- The body half of a plug-in arm joint on a hexacopter. Datum: joint face z=0, arm outward, y up, mm.
- Fits an eight-sided tube that ends at z=-4: inside 31.6 × 39.6, bond line 0.2 a side.
- Receives a spigot 27.96 across and 30 long, with an O-ring of 2 mm cord in a 24.6 groove, 18 to 20.65 from the face.
- Two 4 mm dowels at radius 20, at 10° and 170°, reach 6.5 past the face.
- A collar with a 50.5 bore and a 45.5 lip pulls from behind z=-4 with about 4 kN.
- Connector: body 17.9, seats at z=-35, two M2 screws at radius 11.25, at 200° and 340°. Leads leave behind.
- Load: 31.5 N·m bending, 16 N·m twist.
- Arms are changed in the field, in rain. 1,200 a year.

Bending goes through the bore, so that comes first: 28 mm, 35 mm deep, turned in 6061-T6. An eight-sided plug, 31.2 × 39.2 mm and 34 mm long behind the flange, is milled outside it for the bond. The twist loads that bond with only about 0.2 MPa.

The plug leaves 1.6 mm of wall at its two side flats. The O-ring's lead-in, 30 mm across at 15°, would thin that too far, so it ends 3.7 mm in, inside the 4 mm flange.

The flange is 48 mm across. The collar's lip bears on its outer 1.25 mm, 184 mm², so 4 kN makes 22 MPa. The dowels pass through 4.1 mm holes in the flange and clear the tube behind it.

At the bottom a 3 mm floor with an 18 mm passage takes the connector and its M2 threads, and lets the leads through.

The model, in CadQuery:

```python
"""Socket."""

import math
import cadquery as cq

TUBE_GLUE = 0.2
STEM = (34, 42, 9)
STEM_WALL = 1.2
SPIGOT_D = 28
PASSAGE_D = 18
MOUTH_D, MOUTH_ANGLE = 30, 15  # the O-ring's lead-in
MOUTH_L = (MOUTH_D - SPIGOT_D) / 2 / math.tan(math.radians(MOUTH_ANGLE))
DOWEL_R = 20
DOWEL_HOLE = 4.1
DOWEL_ANGLES = (10, 170)  # both lie above the axis, so that the arm goes in only one way up
SOCKET_FLANGE_D, SOCKET_FLANGE_L, SOCKET_L, SOCKET_DEPTH = 48, 4, 38, 35
EAR_R, RECEPTACLE_EARS = 11.25, (200, 340)  # two M2 clock and hold each half; they are tapped in one set-up with the dowels' holes
LEAD_IN = 0.5


def polar(radius, angle):
    return radius * math.cos(math.radians(angle)), radius * math.sin(math.radians(angle))


def both(half):
    """The corners of a symmetric outline from those at +x."""
    return [*half, *((-x, y) for x, y in half[::-1])]


def octagon(width, height, corner):
    return both([(width / 2 - corner, -height / 2), (width / 2, corner - height / 2), (width / 2, height / 2 - corner),
                 (width / 2 - corner, height / 2)])


def turned(profile):
    """A solid of revolution about z from corners (diameter, z)."""
    return cq.Workplane("XZ").polyline([(d / 2, z) for d, z in profile]).close().revolve(360, (0, 0), (0, 1))


DOWELS, RECEPTACLE_SCREWS = ([polar(radius, angle) for angle in angles]
                             for radius, angles in ((DOWEL_R, DOWEL_ANGLES), (EAR_R, RECEPTACLE_EARS)))

socket = (
    cq.Workplane("XY")
    .circle(SOCKET_FLANGE_D / 2)
    .extrude(-SOCKET_FLANGE_L)
    .polyline(octagon(*STEM))
    .close()
    .offset2D(-(STEM_WALL + TUBE_GLUE))
    .extrude(-SOCKET_L)
    .faces("<Z")
    .edges()
    .chamfer(LEAD_IN)
    .cut(turned([(0, 0), (MOUTH_D, 0), (SPIGOT_D, -MOUTH_L), (SPIGOT_D, -SOCKET_DEPTH), (PASSAGE_D, -SOCKET_DEPTH),
                 (PASSAGE_D, -SOCKET_L), (0, -SOCKET_L)]))
    .pushPoints(DOWELS)
    .circle(DOWEL_HOLE / 2)
    .cutBlind(-SOCKET_FLANGE_L)
    .pushPoints(RECEPTACLE_SCREWS)
    .circle(1)
    .cutBlind(-SOCKET_L)
)

result = socket
```
